Under the sloping top cover of a cleaning robot, one part must tie the push handle, lid hinges and key housing to the two side frames.

Datum: underside of the cover; x right, y forward along the slope, z square to it.
- Frames: M5 screws from below at x ±224, y ±40.
- Handle ends: M8 at x ±206, z -38, against a face at y -138. The grip's middle is at y -336 and takes 700 N up or down.
- Hinges: M5 at y -228, x -28, -14, 48 and 62.
- Key housing: M4 at x ±38, z -64, against a face at y -258; a cable passes between them in an 18 mm grommet.
- Cover: M5 from above at x ±196, y ±95.
- Keep 340 mm of width open between y -60 and 120, for lifting out filters. Two of them come up behind that, at x 20, y -124 and x 112, y -72; each is 98 mm across, and 112 mm from front to rear over its ports.
- At the handle's ends a tank reaches out to x ±192, 50 mm below the datum.

2,000 a year.

The handle's load decides this part. I make it as one plate, cut by laser and bent, so that no weld lies between handle and frames: 8 mm of S355, powder coated.

Two ears, 40 mm wide, bend down to meet the handle's ends. With 700 N on the grip each carries 350 N on a lever of 220 mm to its bend: 77,000 Nmm on 40 x 64 / 6 = 427 mm³, or 180 MPa. That is half the yield. In 6 mm plate it would be 320 MPa.

The bends have an inner radius of 14 mm, which 8 mm S355 of a cold-forming grade takes without cracking. A third flange, 104 mm wide, bends down at the rear for the key housing and its grommet. The hinge holes start only 5 mm from this bend, which would pull them out of round, so they are drilled after bending.

The plate is a horseshoe, open to the front, so filters come up between its arms. The ears' inner lower corners are cut off by 12 mm to clear the tank. Cover and frame screws go into threads in the plate.

CAD program (OpenSCAD, mm):

```openscad
// Yoke. The plate under the sloping cover that ties handle, hinges and key housing to the side frames. Here z = 0 is the cover's upper face, 4 above the brief's datum.

$fn = 96;
eps = 0.01;

SIDES = [-1, 1];
CLEAR_4 = 4.5;  // clearance holes, ISO 273 medium
CLEAR_5 = 5.5;
CLEAR_8 = 9;

WALL = 4;
YOKE_T = 8;
HINGE_LEAF_Y = -228;
HINGE_X = 38;
HINGE_FIXED_XS = [10, 24];
HANDLE_Z = -42;
HANDLE_END = [206, -138];
KEY_SCREW_X = 38;
KEY_SCREW_Z = -68;
YOKE_REAR_Y = -258;

DECK_XYS = [for (s = SIDES, y = [-95, 95]) [s * 196, y]];  // under the lid
HEAD_XYS = [for (s = SIDES, y = [-40, 40]) [s * 224, y]];  // the tips of the screws that tie the yoke to the side frames
YOKE_GROMMET_HOLE = 18;

YOKE_BEND_R = 14;  // 700 N on the grip puts 180 MPa into the ears
EAR_X = [184, 224];
EAR_HIGH = 52;
EAR_CHAMFER = 12;

rear = YOKE_REAR_Y + YOKE_BEND_R + YOKE_T;
ear = HANDLE_END[1] + YOKE_BEND_R + YOKE_T;

right = [
    [84, rear], [168, -198], [EAR_X[0] - 6, -172], [EAR_X[0] - 6, ear + 4],
    [EAR_X[0], ear + 4], [EAR_X[0], ear], [EAR_X[1], ear], [236, -60],
    [236, 60], [214, 120], [180, 120], [172, -60], [140, -150], [90, -186]
];

function both_sides(points) =
    concat(points, [for (i = [len(points) - 1:-1:0]) [-points[i][0], points[i][1]]]);

// A quarter circle about [0, y], from its lowest point to its +x side.
function bend_arc(r, y) = [for (i = [0:$fn / 4]) let (a = -90 + i * 360 / $fn) [r * cos(a), y + r * sin(a)]];

// A hole down the z axis from the origin.
module drill(d, deep) {
    translate([0, 0, -deep])
        cylinder(d = d, h = deep + eps);
}

// A square bend toward -y and down, with its leg. The origin is the middle of the plate's edge, on the upper face.
module flange(width, high, t, r) {
    inner = bend_arc(r, r + t);
    rotate([-90, 0, -90])
        linear_extrude(width, center = true)
            polygon(concat(
                [[-1, 0]],
                bend_arc(r + t, r + t),
                [[r + t, high], [r, high]],
                [for (i = [len(inner) - 1:-1:0]) inner[i]],
                [[-1, t]]
            ));
}

module right_ear() {
    difference() {
        translate([(EAR_X[0] + EAR_X[1]) / 2, ear, -WALL])
            flange(EAR_X[1] - EAR_X[0], EAR_HIGH, YOKE_T, YOKE_BEND_R);
        // clears the clean tank
        translate([EAR_X[0], HANDLE_END[1] + YOKE_T + 1, -WALL - EAR_HIGH])
            rotate([90, 0, 0])
                linear_extrude(YOKE_T + 2)
                    polygon([[-1, -1], [EAR_CHAMFER + 1, -1], [-1, EAR_CHAMFER + 1]]);
    }
}

difference() {
    union() {
        translate([0, 0, -WALL - YOKE_T])
            linear_extrude(YOKE_T)
                polygon(both_sides(right));
        right_ear();
        mirror([1, 0, 0])
            right_ear();
        translate([0, rear, -WALL])
            flange(104, 76, YOKE_T, YOKE_BEND_R);
    }

    // handle screws
    for (s = SIDES)
        translate([s * HANDLE_END[0], HANDLE_END[1] + YOKE_T, HANDLE_Z])
            rotate([-90, 0, 0])
                drill(CLEAR_8, YOKE_T + 1);

    // hinge screws
    for (s = SIDES, x = HINGE_FIXED_XS)
        translate([s * HINGE_X + x, HINGE_LEAF_Y, -WALL - YOKE_T])
            rotate([180, 0, 0])
                drill(CLEAR_5, YOKE_T + 1);

    // key housing screws
    for (s = SIDES)
        translate([s * KEY_SCREW_X, YOKE_REAR_Y + YOKE_T, KEY_SCREW_Z])
            rotate([-90, 0, 0])
                drill(CLEAR_4, YOKE_T + 1);

    // grommet
    translate([0, YOKE_REAR_Y + YOKE_T, KEY_SCREW_Z + 4])
        rotate([-90, 0, 0])
            drill(YOKE_GROMMET_HOLE, YOKE_T + 1);

    // deck and side frame screws
    for (xy = concat(DECK_XYS, HEAD_XYS))
        translate([xy[0], xy[1], -WALL])
            drill(5, YOKE_T + 1);
}
```
